Inside a vial shaker's case, a block at up to 200 °C sits next to its motor. Please design the wall between them. Measure back from the block's rear face, up from the case's floor, and sideways from the middle.

The case is 98 mm wide inside, and its deck lies 89 mm above the floor. The block is measured where it parks; from there it swings 2 mm forward and about 2 mm to each side. Felt, 4 mm thick, 90 wide and 64 high, will be glued to the wall on the hot side; the motor's plate begins 10 mm back. A driving tongue crosses from motor to block, 36.4 mm wide here with a window 26 mm wide in its middle, between 69 and 72 mm up, swinging 1.5 mm to each side, with heater leads lying on it. Along the middle the lid's key, 18 mm wide, slides through the wall's plane and reaches 5.5 mm below the deck. The floor has M3 threads 15.5 mm back, 26 to each side.

A fan cools the motor's side, so little air should leak past. The wall carries only itself and the felt, but shakes at 12.5 Hz. 500 a year.

With the felt taken off, 6 mm remain for the wall and its gaps, so a sheet is right: 1 mm aluminium 5052, cut by laser, with its foot folded toward the motor. Its hot face stands 7.5 mm behind the block, which leaves about 3 mm between felt and block at the closest, and 1.5 mm between the wall's back and the motor's plate. That plate's top is 59 mm up, where a fold 1° out moves the wall by 1 mm; with the wall 1 mm further back, only 0.5 mm would be left, and the two could touch. The case's floor has felt of its own, which ends 4.5 mm behind the block, where the wall's felt now needs 1 mm of its place. The case's designer is asked to have it glued 1 mm further forward.

Except at the notch, it fills the case's section to 0.3 mm at both sides and under the deck, to keep the fan's air out of the hot bay. The foot is 66 mm wide and 13 deep and takes the two M3 screws; outside it the wall starts 4 mm above the floor.

For the tongue there is a notch 44 mm wide, open at the top, from 67 mm up. It clears the tongue by 2 mm below and by about 2 mm at each side at the end of its swing. Being open, it also lets tongue and leads be lowered in from above with the block, and the lid's key pass under the deck.

Left open, the notch would let too much air past: almost 9 cm² round tongue and key. So a cover of the same sheet, 64 mm wide and from 76 mm up to the wall's top, closes it above the leads. It is screwed on from behind, into two M3 press nuts in the wall's hot face, once the block is in, and has a slot 22 mm wide from 82 mm up for the key. About 4.5 cm² remain with the lid shut, as the tongue's window and the room that tongue, leads and key need to move. The cover is a piece of its own, and the case's designer is asked to add it, with these sizes and two 3.4 mm holes for its screws, 27 mm to each side and 82 mm up. The model below is the wall alone, with the 4.25 mm holes for the press nuts.

CAD program (build123d, mm):

```python
"""Bulkhead."""

from functools import cache
from build123d import *

case_w = 100
case_h = 100
case_t = 1
case_r = 1
case_lift = 1
bulkhead_y, bulkhead_foot, bulkhead_screw_x, bulkhead_notch = -22, (33, -9), 26, 22
notch_cover_screw = (27, 82)  # from the middle, and up from the case's floor
press_nut_d = 4.25  # hole for an M3 press nut, which sits on the hot face
case_foot_t = 2
base_t = 6
base_top = case_foot_t + base_t
deck_t = 4
pillar_ys = (-14, 46)
oven_h = 58
glide_h = 7
wear_t = 1
oven_top = base_top + glide_h + wear_t + oven_h
CLEAR = {2.5: 2.9, 3: 3.4, 4: 4.5, 5: 5.5}
UP, BACK = (0, 0, 1), (0, 1, 0)
ON, SIDES = (Align.CENTER, Align.CENTER, Align.MIN), (-1, 1)
CUT = Mode.SUBTRACT


def seat(point, out, along=None):
    """A place at point whose z points along out."""
    return Plane(origin=point, z_dir=out, x_dir=along).location


def block(xs, ys, zs, mode=Mode.ADD):
    with Locations((min(xs), min(ys), min(zs))):
        Box(*(abs(b - a) for a, b in (xs, ys, zs)), align=Align.MIN, mode=mode)


def patch(us, vs, mode=Mode.ADD, r=0):
    with Locations((sum(us) / 2, sum(vs) / 2)):
        size = abs(us[1] - us[0]), abs(vs[1] - vs[0])
        RectangleRounded(*size, r, mode=mode) if r else Rectangle(*size, mode=mode)


def hole(points, into, d, depth, pointed=False):
    with Locations(*[seat(p, into) for p in points]):
        Cylinder(d / 2, depth, align=ON, mode=CUT)
        if pointed:
            with Locations((0, 0, depth)):
                Cone(d / 2, 0, 0.3 * d, align=ON, mode=CUT)


def folded(points, t, r):
    """The section of a folded strip whose outside runs through points, turning left at each."""
    with BuildSketch() as section:
        with BuildLine():
            FilletPolyline(*points, radius=r + t)
            offset(amount=t, side=Side.LEFT)
        make_face()
    return section.sketch


bulkhead_screws = [(s * bulkhead_screw_x, pillar_ys[0]) for s in SIDES]
case_inner = case_w / 2 - case_t
notch_cover_screws = [(s * notch_cover_screw[0], base_top + notch_cover_screw[1]) for s in SIDES]


@cache
def make_bulkhead():
    """Parts the lagged oven from the drive's cooled bay; the tongue passes its notch. The block's rear face is at y = -29.5, and the case's floor at z = 8."""
    top, back = case_lift + case_h - deck_t - 0.3, bulkhead_y + case_t
    with BuildPart() as part:
        extrude(Plane.YZ * folded([(bulkhead_y, top), (bulkhead_y, base_top), (bulkhead_foot[1], base_top)], case_t, case_r), bulkhead_foot[0], both=True)
        block((0.3 - case_inner, case_inner - 0.3), (bulkhead_y, back), (base_top + 4, top))
        with BuildSketch(Plane.XZ.offset(-back)):
            patch((-bulkhead_notch, bulkhead_notch), (oven_top + 1, top + 5), r=2)
        extrude(amount=case_t, mode=CUT)
        hole([(x, y, base_top) for x, y in bulkhead_screws], UP, CLEAR[3], case_t)
        hole([(x, bulkhead_y, z) for x, z in notch_cover_screws], BACK, press_nut_d, case_t)
    return part.part


result = make_bulkhead()
```
